This shaft carries the magnet rotor of a robot's wrist motor, drives a reducer at one end and an angle encoder at the other. Zero is the rotor side of the front bearing; plus runs toward the encoder.

| Neighbour | Size | From, to |
|---|---|---|
| Reducer's sleeve, keyed 3 x 3 x 14 | 9 mm bore, closed at −39 | −39, −21 |
| Shaft seal | for 9 mm | −20, −15 |
| Front bearing 6000 | 10 x 26 x 8 | −8, 0 |
| Rotor, glued | 16 mm bore | 9, 39 |
| Rear bearing 6000 | 10 x 26 x 8 | 50, 58 |
| Encoder pinion | M4 stud 6 mm long, foot 8 mm across | seats at 62 |

- An M3 screw from the reducer's side enters by 6 mm and draws the sleeve on.
- Peak torque is 1.9 N m, at up to 5,700 rpm.
- A spring preloads the bearings toward each other with 36 N.
- Dry, sealed room. One a robot, 200 a year.

Everything must slide on from an end, so the diameters fall from the middle outward. A 21 mm collar in front of the rotor stops it at 9 mm. The rotor's seat is 15.97 mm, which leaves room for glue. Toward the rear follow 13 mm and then the 10 mm bearing seat. Toward the front come 12.5 mm, 10 mm and 8.98 mm. The steps at 0 and 50 mm take the bearings' preload.

C45 is strong enough and grinds well. The shaft is turned, and the bearing seats and the seal's track are ground. Grinding alone would leave the track too soft: C45 as supplied stays under 25 HRC, and a rubber lip at 2.7 m/s needs at least 45 HRC, or it wears a groove and lets grease into the motor. So the track is induction-hardened to 50 to 55 HRC from −20 to −15 mm before it is ground; the grinding then also takes out the hardening's slight warp.

The key sees 1.9/0.0045 = 420 N. On 11 mm of straight side and 1.2 mm of height that is 32 MPa. Its slot ends 2 mm before the seal, so the lip never runs on an edge.

The drive end has an M3 thread, 8 mm deep. It leaves 1.2 mm of metal under the keyway. The encoder's end has an M4 thread, 7.5 mm deep.

The part in CadQuery (millimetres):

```python
"""Wrist rotor shaft. The brief's zero lies at z = 55 here; plus z runs toward the encoder."""

import cadquery as cq

COARSE = {3: 0.5, 4: 0.7}

flange_t, barrel_l, shield_t = 12, 56, 9
rim, stack_at, stack = 1.5, 12, 30
rotor_bore, pilot = 16, 3
front_bearing, rear_bearing = (10, 26, 8), (10, 26, 8)
drive_d, drive_l = 9, 28
key = (3, 3, 1.8, 14)
pinion = 3
PINION_THREAD = 4
PINION_STUD = 6

face = 40 + flange_t  # the barrel stands here
end = face + barrel_l  # the end shield
tail = end + shield_t  # the shaft's end, and the face under the encoder's standoffs
stack_z = face + stack_at
front_z, rear_z = face + pilot - front_bearing[2], end - pilot  # the bearings
tip = front_z - 3 - drive_l
key_z = tip + 3 + key[3] / 2


def tapped(z, d, depth, up):
    """Thread and core drilling of a blind hole on the axis, from the end face at z into the shaft."""
    pitch = COARSE[d]
    core = round(d - pitch + 0.01, 1)
    drilled = depth + 2 * pitch
    inward = -1 if up else 1
    plane = cq.Workplane("XY", origin=(0, 0, z))
    return plane.circle(d / 2).extrude(inward * depth).union(plane.circle(core / 2).extrude(inward * drilled))


def keyway(d, key, z):
    """DIN 6885 form A, on the +y side of a shaft."""
    width, _, depth, length = key
    return cq.Workplane("XZ", origin=(0, d / 2 - depth, z)).slot2D(length, width, 90).extrude(-d)


# Radii of the half section
front, rear = front_bearing[0] / 2, rear_bearing[0] / 2
drive, seat = (drive_d - 0.02) / 2, (rotor_bore - 0.03) / 2
front_step, rear_step = 1.25 * front, 1.3 * rear
collar_r, tail_r = (rotor_bore + 5) / 2, rear - 0.51
shoulder, collar, past = face + pilot, stack_z - rim * 2, rear_z + rear_bearing[2] + 1

# The seal's track, z = 35 to 40 here, is induction-hardened to 50 to 55 HRC before it is ground
result = (
    cq.Workplane("XZ")
    .polyline([
        (0, tip), (drive - 0.6, tip), (drive, tip + 0.6), (drive, tip + drive_l - 1),
        (front, tip + drive_l), (front, shoulder),
        (front_step - 0.3, shoulder), (front_step, shoulder + 0.3), (front_step, collar),
        (collar_r - 0.3, collar), (collar_r, collar + 0.3), (collar_r, stack_z),
        (seat, stack_z), (seat, stack_z + stack - 0.6), (seat - 0.6, stack_z + stack),
        (rear_step, stack_z + stack), (rear_step, rear_z - 0.3), (rear_step - 0.3, rear_z),
        (rear, rear_z), (rear, past), (tail_r, past + 1),
        (tail_r, tail - 0.5), (tail_r - 0.5, tail), (0, tail),
    ])
    .close()
    .revolve(360, (0, 0, 0), (0, 1, 0))
    .cut(keyway(drive_d, key, key_z))
    .cut(tapped(tail, PINION_THREAD, PINION_STUD + 1.5, up=True))
    .cut(tapped(tip, pinion, 2 * pinion + 2, up=False))
)
```
